Each folding propeller blade of a quadcopter needs a pivot that can be tightened while the blade stays free to swing. With eight in every aircraft, 800,000 are used a year.

Measured from the aluminium rotor's top face, along the pivot:
- Below it: a through hole tapped M2, 2.2 mm deep. Fixed windings lie 2.9 mm below the face.
- Above it: the blade's hub, with a 3.3 mm bore up to 3.64 mm from the hub's underside, then a 4.2 mm recess up to 4.7 mm.
- The blade should have 0.1 to 0.2 mm of play along the pivot.

At full speed the blade's pull bends the pivot with up to 185 N mm at the rotor's face, and this joint must not gap. The screw is fitted from above with a cross-head driver, and must resist damp.

At 800,000 a year the pivot is cold headed from C10C wire, its thread is rolled, and nickel keeps off rust. The thread is then pre-coated with locking compound, so that the swinging blade and the motor's shaking don't work it loose.

A shoulder lets the screw clamp on the rotor and not on the blade. It is 3.1 mm in diameter, 0.1 mm a side under the hub's bore, and 3.8 mm long, which leaves 0.16 mm of play under the head.

The shoulder's foot resists the bending. Tightened to 450 N, a ring of 3.1 mm outside and 2.1 mm inside, round the counterbore that the rotor still needs, stays shut up to about 450 x 0.565 = 254 N mm, against 185 N mm. The thread sees 450 / 2.07 mm² = 217 MPa.

The thread ends 2.2 mm down, flush with the rotor's underside and 0.7 mm clear of the windings. Its neck flares into the shoulder, to ease the corner. The 4 mm head sits in the hub's recess, and its 1.2 mm height takes a cross recess 0.9 mm deep.

In the rotor's holes as they stand, tapped right up to its face, the shoulder can't seat. The neck is 1.74 mm thick and flares to 1.98 mm, while a hole tapped M2 is at most 1.68 mm across its crests, so the neck jams in the first turns of the thread. Before the parts are made, the rotor's two holes must be counterbored from above, 2.1 mm wide and 0.8 mm deep, which clears the 0.4 mm neck and the run-out of the rolled thread below it. The 1.4 mm of thread left in the rotor holds: counting only half its cylinder, 450 N / (3.14 x 2 x 1.4 / 2 = 4.4 mm²) = 102 MPa, and 6061-T6 aluminium shears at about 200 MPa. The model below is of the screw alone, without the locking compound.

The part in CadQuery (millimetres):

```python
"""Blade screw. M2 shoulder screw: it is tightened on the rotor and leaves the blade free."""

import cadquery as cq

SHOULDER, SHOULDER_LENGTH, PIVOT_HEAD, PIVOT_THREAD_LENGTH = 3.1, 3.8, (4, 1.2), 2.2
PIVOT_SCREW, PIVOT_PITCH = 2, 0.4  # M2 at 450 N keeps the shoulder's foot shut to 250 N mm; a blade at full speed asks 185
PIVOT_NECK = PIVOT_SCREW - 0.65 * PIVOT_PITCH  # the blank of the rolled thread; it needs a counterbore in the rotor, 2.1 wide and 0.8 deep
CROSS_RECESS = (2.2, 0.6, 0.9)  # across, width, depth


def both_sides(half):
    """An outline from its right half."""
    return [*half, *[(-x, y) for x, y in reversed(half)]]


def turned(*profile):
    """A body of revolution about z, from its (radius, z) profile."""
    return cq.Workplane("XZ").polyline(profile).close().revolve(360, (0, 0, 0), (0, 1, 0))


def cross_recess():
    long, short = CROSS_RECESS[0] / 2, CROSS_RECESS[1] / 2
    return both_sides([(short, -long), (short, -short), (long, -short), (long, short), (short, short), (short, long)])


def blade_screw_profile(shank=PIVOT_SCREW):
    """The neck flares into the shoulder."""
    head, top, neck = PIVOT_HEAD[0] / 2, SHOULDER_LENGTH + PIVOT_HEAD[1], PIVOT_NECK / 2
    thread = [(shank / 2, -PIVOT_PITCH), (neck, -PIVOT_PITCH)] if shank > PIVOT_NECK else []
    return [(0, -PIVOT_THREAD_LENGTH), (shank / 2, -PIVOT_THREAD_LENGTH), *thread, (neck, -PIVOT_PITCH / 2), (PIVOT_SCREW / 2 - 0.01, 0), (SHOULDER / 2, 0), (SHOULDER / 2, SHOULDER_LENGTH),
            (head, SHOULDER_LENGTH), (head, top - 0.3), (head - 0.4, top), (0, top)]


result = (
    turned(*blade_screw_profile())
    .faces(">Z").workplane(origin=(0, 0, 0))
    .polyline(cross_recess()).close()
    .cutBlind(-CROSS_RECESS[2])
)
```
